- Purpose: keeps a toy's wheel axle from sliding sideways in its bearing. One sits at each end of the bearing and turns with the axle.
- Datum: middle of the bearing, x along the axle.
- Axle: carbon fibre rod, 1 mm, ends at x = ±38.7. It must not be notched or drilled.
- Bearing: nylon tube, 2.4 across with a 1.2 bore, ending at x = ±8.8. Leave 0.2 free on each side.
- Propellers pass close by: stay within 3 mm of the axle's centre and inside x = ±14.
- Load: in a 1 m fall onto one wheel's face the 12.7 g body stops against one collar. With 10 mm of give in wheel and rod that averages about 12.5 N along the axle.
- Quantity: 200,000 a year.

A press fit would have to be driven nearly 30 mm along the carbon rod, scraping it all the way. So the bore is 1.1 mm, which slides on freely and leaves a 0.05 mm gap for adhesive.

The collar is 2.2 mm long, with 1.8 mm of straight bore. That bonds π × 1 × 1.8 = 5.7 mm², so 12.5 N loads the joint with 2.2 MPa. I expect toughened cyanoacrylate to hold some 20 N here; a short peak in a fall may exceed that, so a drop test has to settle it.

At 2.5 mm across its waist it is a little wider than the bearing, and it meets the bearing's end with a flat ring from 1.5 to 1.9 mm across. Cones of 0.2 mm at both ends of the bore lead the rod in, and the two ends are alike, so it cannot go on the wrong way round.

PA6, injection moulded, stands the light rubbing on the bearing's end. The outside is widest at the waist, where the mould parts.

CAD program (FreeCAD, mm):

```python
"""Axle collar.

Here z runs along the axle, and the origin is the collar's own middle, which sits at x = 10.1 or -10.1 from the middle of the bearing.
"""

import FreeCAD as App
import Part
from FreeCAD import Vector

AXLE_D = 1
AXLE_COLLAR_D = 2.5
AXLE_COLLAR_L = 2.2
AXLE_COLLAR_BORE, AXLE_COLLAR_LEAD = AXLE_D + 0.1, 0.2  # the gap takes the glue

bore, rim, half = AXLE_COLLAR_BORE / 2, AXLE_COLLAR_D / 2, AXLE_COLLAR_L / 2
profile = [(bore, half - AXLE_COLLAR_LEAD), (bore + AXLE_COLLAR_LEAD, half), (rim - 0.3, half), (rim - 0.02, half - 0.35)]
points = [Vector(r, 0, z) for r, z in [*profile, (rim, 0), *((r, -z) for r, z in reversed(profile))]]
face = Part.Face(Part.makePolygon([*points, points[0]]))
collar = face.revolve(Vector(0, 0, 0), Vector(0, 0, 1), 360)

result = collar
Part.show(result)
```
